Moving half of a miniature ball guide. Datum: mid-length, on the line of the ball centres; z is up, x to the rear.

- Balls: 3 mm, in two rows 4.1 mm either side of centre; their centres range from x -14.3 to 15.9.
- Rail between the rows: 6.8 mm wide, top at z 1.6. Cages reach 0.6 mm outside the rows.
- Housing below: ledge at z -1.8, side lips 14 mm apart.
- Table above: channel 13.5 mm wide, floor at z 4.7. Four M2 screws, 17 mm apart along and 6.2 mm across, enter by 2.2 mm. Two M3 load screws on the centre line, at x -16.5 and 3.5, may poke 0.7 mm below the channel floor.
- Each end takes a plate on two M1.6 screws, at 4.9 mm either side and z 3, entering 2 mm.
- Loads: 58 N at a ball contact, 66 N pull on a table screw.
- Grinding wheels have straight flanks only.
- Greased, dry hall; 2,000 a year.

The section is a U turned upside down. Its roof is 2.95 mm thick, enough thread for the M2 screws, and clears the rail by 0.15 mm. Its legs are 9.8 mm apart, 0.2 mm outside the cages, and end 0.3 mm above the housing's ledge.

At 13.4 mm wide it fits the table's channel with 0.1 mm to spare. That leaves 0.9 mm of steel behind each groove's root. The grooves are plain 90° vees, which straight-flanked wheels can grind, with a shallow relief 1 mm wide.

The length of 37.8 mm covers the balls at both ends of the stroke, with 3 mm beyond the last centre. Cones at the groove ends lead the balls in when the carriage slides on.

Two blind holes in the top, 3.4 mm wide and 1 mm deep, take the tips of the load screws. Without them a screw through the full table thread would lift the table off.

Contact loads ask for 100Cr6 at 60 HRC: milled soft, hardened, then ground on top, flanks and raceways.

The model, in build123d:

```python
"""Carriage. Origin in the middle, on the line of the balls."""

import math
from build123d import *

LEAD = 0.3  # lead-in of seats and spigots
MOUTH, FINE_MOUTH = 0.25, 0.1  # countersinks of tapped and counterbored holes
DRILL_POINT = 140
PITCH = {1.6: 0.35, 2: 0.4, 3: 0.5, 4: 0.7, 5: 0.8, 7: 0.5}  # ISO metric; the M7 is a fine thread
CORE = {d: round(d - pitch, 2) for d, pitch in PITCH.items()}
TOP_HOLES = (13.5, 33.5)
GUIDE_M, GUIDE_CENTRE, GUIDE_PATTERN = 2, 30, (17, 6.2)
CHANNEL_Z = 35.2
BALL_D = 3
BALL_Y = 4.1
BALL_Z = 30.5
VEE = BALL_D / 2 * math.sqrt(2)
ROOT_W, ROOT_DEPTH = 1, 1.7  # the grinding relief in each groove's root, from the ball's centre
CARRIAGE_L, CARRIAGE_W, CARRIAGE_BOTTOM, CARRIAGE_BEVEL = 37.8, 13.4, -1.5, 0.9
CARRIAGE_GAP, CARRIAGE_ROOF, CARRIAGE_FILLET, BALL_ENTRY_D = 9.8, 1.75, 0.5, 3.6
CARRIAGE_TOP = CHANNEL_Z - BALL_Z
TIP_ROOM_D, TIP_ROOM_DEPTH = 3.4, 1  # under each top thread, for the tip of a load screw; ISO 273
TIP_ROOMS = [x - GUIDE_CENTRE for x in TOP_HOLES]
END_M = 1.6
END_Y = 4.9
END_Z = 3
END_THREAD = 2.6
END_DRILL = 3.2
DOWN = (Align.CENTER, Align.CENTER, Align.MAX)
SIDES = (-1, 1)


def point_length(d):
    return d / 2 / math.tan(math.radians(DRILL_POINT / 2))


def corners(pattern):
    return [(a * pattern[0] / 2, b * pattern[1] / 2) for a, b in ((-1, -1), (1, -1), (1, 1), (-1, 1))]


def facing(normal, points):
    """Places on a face that looks along normal."""
    return Locations(*[Plane(origin=p, z_dir=normal) for p in points])


def sunk_hole(d, depth, mouth=MOUTH):
    """A flat-bottomed hole with a countersunk mouth; a thread, at its major diameter."""
    CounterSinkHole(d / 2, d / 2 + mouth, depth, counter_sink_angle=90)


def drilled_hole(d, depth):
    Cylinder(d / 2, depth, align=DOWN, mode=Mode.SUBTRACT)
    with Locations((0, 0, -depth)):
        Cone(0, d / 2, point_length(d), align=DOWN, mode=Mode.SUBTRACT)


def raceway(way, flank):
    """The section of a groove that lies outside (1) or inside (-1) the far row of balls; flank is how far it opens."""
    half = [(ROOT_DEPTH, ROOT_W / 2), (VEE - ROOT_W / 2, ROOT_W / 2), (VEE - flank, flank)]
    return [(BALL_Y + way * y, way * s * z) for s, points in ((1, half), (-1, half[::-1])) for y, z in points]


side, inner = CARRIAGE_W / 2, CARRIAGE_GAP / 2
with BuildPart() as carriage:
    with BuildSketch(Plane.YZ) as section:
        Polygon((0, CARRIAGE_ROOF), (inner, CARRIAGE_ROOF), (inner, CARRIAGE_BOTTOM), (side - CARRIAGE_BEVEL, CARRIAGE_BOTTOM),
                (side, CARRIAGE_BOTTOM + CARRIAGE_BEVEL), (side, CARRIAGE_TOP - LEAD), (side - LEAD, CARRIAGE_TOP), (0, CARRIAGE_TOP), align=None)
        fillet(section.vertices().sort_by_distance((inner, CARRIAGE_ROOF, 0))[0], CARRIAGE_FILLET)
        Polygon(*raceway(1, -CARRIAGE_BOTTOM), align=None, mode=Mode.SUBTRACT)
        mirror(about=Plane.YZ)
    extrude(amount=CARRIAGE_L / 2, both=True)
    with Locations(*[(x, y, CARRIAGE_TOP) for x, y in corners(GUIDE_PATTERN)]):
        sunk_hole(GUIDE_M, CARRIAGE_TOP, FINE_MOUTH)
    with Locations(*[(x, 0, CARRIAGE_TOP) for x in TIP_ROOMS]):
        Hole(TIP_ROOM_D / 2, TIP_ROOM_DEPTH)
    for end in SIDES:
        with facing((end, 0, 0), [(end * CARRIAGE_L / 2, s * END_Y, END_Z) for s in SIDES]):
            Hole(END_M / 2, END_THREAD)
            drilled_hole(CORE[END_M], END_DRILL)
        with facing((end, 0, 0), [(end * CARRIAGE_L / 2, s * BALL_Y, 0) for s in SIDES]):
            Cone(0, BALL_ENTRY_D / 2, BALL_ENTRY_D / 2, align=DOWN, mode=Mode.SUBTRACT)

result = carriage.part
```
